Needed: the inner finger of a robot's right hand. Heights are from the arm's axis.

It turns on a 4 mm steel pin between two palm plates, at −61 and +21 mm. The opposite finger turns on a pin 32 mm away and drives this one the other way at 1:1, through a 16-tooth sector of module 2, 25° pressure angle, from −22 to +2 mm. Its tip is rounded to 7 mm about a point 83 mm out from the pins, so it ends at 90 mm, and so should yours. The swing is 24.5°, and things up to 60 mm across must fit between the two. A silicone pad, 44 × 14 × 1 mm, goes on the gripping face.

A tray rail also rests on the top, at +9 mm, about 30 mm out from the pin, with up to 30 N. A stalled servo puts 217 N on the teeth. Ten a year, indoors.

The servo has no torque limit, so the stalled case sizes the teeth. I match the partner's 24 mm face and round the roots to 0.7 mm. With a form factor of 0.36, 217 / (24 × 2 × 0.36) gives about 13 MPa. PA12 breaks near 48 MPa, so printed teeth will do, and finger, hub and sector become one piece with no joint to slip. Only a 90° sector is toothed, which covers the 24.5° swing.

The finger bows outward to a knuckle 22 mm off the line and comes back at the tip, which makes room for a cup. It is 14 mm wide and 18 mm high, from −9 to +9 mm, so its top carries the rail. Stall torque of 3.5 N m bends it to 6 MPa.

The 16 mm hub is 81.4 mm long and nearly fills the space between the plates, so the finger hardly tilts on its pin. The bore is 4.3 mm.

CAD program (build123d, mm):

```python
"""Right thumb."""

import math
from build123d import *

LOW = (Align.CENTER, Align.CENTER, Align.MIN)
CUT = Mode.SUBTRACT
BACKLASH = 0.08
PALM_Z = (-68, 28)
PALM_PLATE = 7
FINGER_HUB_R = 8
FINGER_W = 14
FINGER_PIN = 4
FINGER_LINE = [(0, 0), (33, 22), (83, 2)]  # root, knuckle and tip, from the pin and outward
THUMB_Z = (-9, 9)
GRIP = dict(module=2, pinion=12, wheel=16, z=-10, width=24)  # sized for the stalled servo (2.6 N m)
GRIP_BACKLASH, GRIP_PRESSURE, GRIP_ROOT_R = 0.25, 25, 0.7  # the pressure angle; the fillet at the roots of the fingers' teeth


def rod(d, z0, z1, at=((0, 0),), mode=Mode.ADD):
    with Locations(*[(x, y, min(z0, z1)) for x, y in at]):
        Cylinder(d / 2, abs(z1 - z0), align=LOW, mode=mode)


def bore(d, z0, z1, at=((0, 0),)):
    rod(d, z0, z1, at, CUT)


def polygon(points, radius=0, plane=Plane.XY):
    """A sketch; radius rounds every corner, or is a list with one radius a corner."""
    with BuildSketch(plane) as sketch:
        Polygon(*(points if sum(a[0] * b[1] - b[0] * a[1] for a, b in zip(points, [*points[1:], points[0]])) > 0 else points[::-1]), align=None)
        for point, r in zip(points, radius if isinstance(radius, list) else [radius] * len(points)):
            if r:
                fillet(sketch.vertices().sort_by_distance((*point, 0))[0], r)
    return sketch.sketch


def gear_outline(module, teeth, helix=0, backlash=BACKLASH, pressure=20, root_radius=0):
    """Involute teeth, one of them on +x."""
    slant = math.cos(math.radians(helix))
    pitch, angle = module * teeth / 2 / slant, math.atan(math.tan(math.radians(pressure)) / slant)
    base, tip, root = pitch * math.cos(angle), pitch + module, pitch - 1.25 * module
    involute = lambda a: math.tan(a) - a
    half = lambda r: math.pi / 2 / teeth - backlash / 2 / pitch + involute(angle) - involute(math.acos(min(base / r, 1)))
    on = lambda r, a: Vector(r * math.cos(a), r * math.sin(a))
    radii, edges = [root + (tip - root) * k / 5 for k in range(6)], []
    for k in range(teeth):
        a, step = math.tau * k / teeth, math.tau / teeth
        edges += [Edge.make_spline([on(r, a - half(r)) for r in radii]),
                  Edge.make_three_point_arc(on(tip, a - half(tip)), on(tip, a), on(tip, a + half(tip))),
                  Edge.make_spline([on(r, a + half(r)) for r in radii[::-1]]),
                  Edge.make_three_point_arc(on(root, a + half(root)), on(root, a + step / 2), on(root, a + step - half(root)))]
    outline = Face(Wire(edges))
    return outline.fillet_2d(root_radius, [v for v in outline.vertices() if math.hypot(v.X, v.Y) < root + 0.01]) if root_radius else outline


def face_of(stage, extra=0):
    return stage["z"] - stage["width"] / 2 - extra, stage["z"] + stage["width"] / 2 + extra


def meshing(angle, toward, driver, follower):
    """The angle of a gear that lies in direction toward from one that stands at angle."""
    return toward + 180 + 180 / follower - (angle - toward) * driver / follower


def crease(a, b, width=2.5):
    across = Vector(a[1] - b[1], b[0] - a[0]).normalized() * (width / 2)
    return [(p[0] + k * across.X, p[1] + k * across.Y) for p, k in ((a, 1), (b, 1), (b, -1), (a, -1))]


PALM_INSIDE = (PALM_Z[0] + PALM_PLATE, PALM_Z[1] - PALM_PLATE)
out = 1
levels = [THUMB_Z]
turn = meshing(90, 90, GRIP["wheel"], GRIP["wheel"])
first = 225
last = 315

low, high = PALM_INSIDE
line = [(x, out * y) for x, y in FINGER_LINE]
sector = [(0, 0), *[(30 * math.cos(a := math.radians(first + (last - first) * k / 4)), 30 * math.sin(a)) for k in range(5)]]
z0, z1 = face_of(GRIP)
with BuildPart() as gear:
    extrude(gear_outline(GRIP["module"], GRIP["wheel"], 0, GRIP_BACKLASH, GRIP_PRESSURE, GRIP_ROOT_R).moved(Pos(0, 0, z0) * Rot(0, 0, turn)), z1 - z0, dir=(0, 0, 1))
    extrude(polygon(sector), 40, both=True, mode=Mode.INTERSECT)
with BuildPart() as part:
    for z0, z1 in levels:
        with BuildSketch(Plane.XY.offset(z0)):
            for a, b in zip(line, line[1:]):
                add(polygon(crease(a, b, FINGER_W)))
            with Locations(*line[1:]):
                Circle(FINGER_W / 2)
        extrude(amount=z1 - z0)
    chamfer(part.edges().filter_by(Plane.XY), 1.5)
    rod(2 * FINGER_HUB_R, low + 0.3, high - 0.3)
    if len(levels) > 1:  # a web, for a finger with several prongs; this one has a single prong and no web
        extrude(polygon(crease(line[0], (0.6 * line[1][0], 0.6 * line[1][1]), 8), plane=Plane.XY.offset(levels[1][1] - 2)), levels[0][0] - levels[1][1] + 4)
    add(gear.part)
    bore(FINGER_PIN + 0.3, low, high)

result = part.part
```
